When a switch opens under load, an arc follows the fuse blade out. This part holds six steel plates round that path. Three per switch, 60,000 a year.

Datum: Y from the fuse's middle, Z from the mounting plate, X from the pole's centre.

- It sits in a 3 mm hood, Z 88 to 91. The hood's window is 38 mm wide from Y 52.8 to 90.2, and 44.4 mm wide from Y 81.8. At the right-hand pole the lock bolt's hole, Y 78.5 to 86, opens into its outer side from Y 81.8, so the hook there has an edge only from Y 86; the bolt passes 23.4 mm from the pole's centre.
- The blade, 6 mm thick, swings out about Y −107, Z 70; its tip reaches Y 76.
- The plates are 33 mm wide and 1.5 thick, from Y 55 to 90, with their first faces at Z 90 and every 4.5 mm after.
- A cowl on the hood meets the end at Y 90.2 and leads the gas away; its side walls stand at about X ±14 to ±17.
- The closed carrier leaves room up to Z 125. At the two outer poles its side walls come down to Z 109, from 19.2 mm outward of the pole's centre.
- It is fitted from the front by hand, without screws.

Moulding suits a part full of grooves, and flame-retardant PA6-GF30 suits the place. All grooves run along Y and open towards Y 90, so the core draws out that way and no slide is needed. The cowl's side walls then keep the plates in.

The grooves are 2.2 mm high at the mouth and taper to about 1.7 mm, which guides the 1.5 mm plates in and leaves little rattle. A slot about 8 mm wide runs through the roof and the fuse side, with about 1 mm to spare on each side of the blade. The underside is open towards the contact.

A flange 40 mm wide rests on the hood over the 38 mm window. Two hooks in the wider part of the window snap under it. Each leg is 1.4 mm thick and 16 mm long, so bending the 0.9 mm barb past the edge strains it by 1.5 × 1.4 × 0.9 / 16² = 0.7%. At the right-hand pole the outer hook catches along only 4 of its 8 mm, from Y 86 to 90, and its barb clears the lock bolt by 23.4 − 23.0 = 0.4 mm. The switch's breaking test must show that this hook holds against the arc's gas.

The model, in build123d:

```python
"""Arc chute."""

from functools import cache
from build123d import *

WALL, DRAFT, PLAY = 2.5, 0.55, 0.2
BOTH = (-1, 1)
HALF_W = 124.7
BASE_H = 88
DECK = 21
HOOD_Z = 91
SLOT_W = 7.8
CHUTE_X, CHUTE_Y, CHUTE_TOP, CHUTE_WALL, CHUTE_LEG, BARB = 18.5, (53, 90), 118, 2, (20.7, 22.1), 0.9
PLATE_T, PLATE_Y, PLATE_SLOT, PLATES_Z = 1.5, (55, CHUTE_Y[1]), 77, [90 + 4.5 * k for k in range(6)]
CHUTE_FOOT = [(CHUTE_Y[0], BASE_H + 0.3), (CHUTE_Y[1], BASE_H - 1.7)]  # the open side leans
SIDE, END, CUT, KEEP = Plane.YZ, Plane.XZ, Mode.SUBTRACT, Mode.INTERSECT


def outline(*points):
    face = Face(Wire.make_polygon(points))
    return face if face.normal_at().Z > 0 else Face(Wire.make_polygon(points[::-1]))


def rect(u0, u1, v0, v1):
    return outline((u0, v0), (u1, v0), (u1, v1), (u0, v1))


def bar(half, v0, v1, u=0):
    return rect(u - half, u + half, v0, v1)


def pad(faces, start, end, plane=Plane.XY, mode=Mode.ADD, draft=DRAFT):
    """Extrudes faces from start to end along the plane's axis; beyond 3 mm they narrow by the draft."""
    way, rise = sum(plane.z_dir), Vector(0, 0, abs(end - start))
    faces = [f for shape in (faces if isinstance(faces, list) else [faces]) for f in shape.faces()]
    solids = [Solid.extrude_taper(f, rise, draft) if draft and rise.Z > 3 else Solid.extrude(f, rise) for f in faces]
    add([plane.offset(way * start) * (s if way * (end - start) > 0 else s.mirror(Plane.XY)) for s in solids], mode=mode)


def across(face, half=HALF_W, mode=Mode.ADD):
    pad(face, -half, half, SIDE, mode, 0)


@cache
def chute_room():
    inside, roof = CHUTE_X - CHUTE_WALL, CHUTE_TOP - CHUTE_WALL
    with BuildPart() as room:
        pad(bar(inside - 1.2, BASE_H - 2, roof), CHUTE_Y[1], PLATE_Y[0], END)  # open toward the jaw
        pad(bar(inside + 0.6, BASE_H - 2, roof), CHUTE_Y[1], PLATE_SLOT + 3, END)
        pad([bar(inside + 0.4, z - 0.35, z + PLATE_T + 0.35) for z in PLATES_Z], PLATE_SLOT + 3, PLATE_Y[0], END)  # grooves for the plates
        across(outline(*CHUTE_FOOT, (CHUTE_Y[1], roof), (PLATE_SLOT + 4, roof), (CHUTE_Y[0], roof - 1.5)), mode=KEEP)  # the roof leans along the slot
    return room.part


catch, (inner, outer) = BASE_H - PLAY, CHUTE_LEG
hook = [(CHUTE_X - 1, 106), (outer, 106), (outer, catch), (outer + BARB, catch), (outer + BARB, catch - 0.6),
        (outer - 0.3, catch - 3), (inner, catch - 3), (inner, 104), (CHUTE_X - 1, 104)]
with BuildPart() as chute:
    pad([bar(CHUTE_X + 0.3, BASE_H - 2, CHUTE_TOP), bar(CHUTE_X + 1.5, HOOD_Z, HOOD_Z + WALL)], CHUTE_Y[1], CHUTE_Y[0], END)
    across(outline(*CHUTE_FOOT, (CHUTE_Y[1], DECK), (CHUTE_Y[0], DECK)), mode=CUT)
    pad([outline(*[(s * x, z) for x, z in hook]) for s in BOTH], CHUTE_Y[1], CHUTE_Y[1] - 8, END)
    add(chute_room(), mode=CUT)
    pad(bar(SLOT_W / 2 + 0.3, BASE_H - 2, CHUTE_TOP + 2), CHUTE_Y[0], PLATE_SLOT + 1, END, CUT)

result = chute.part
```
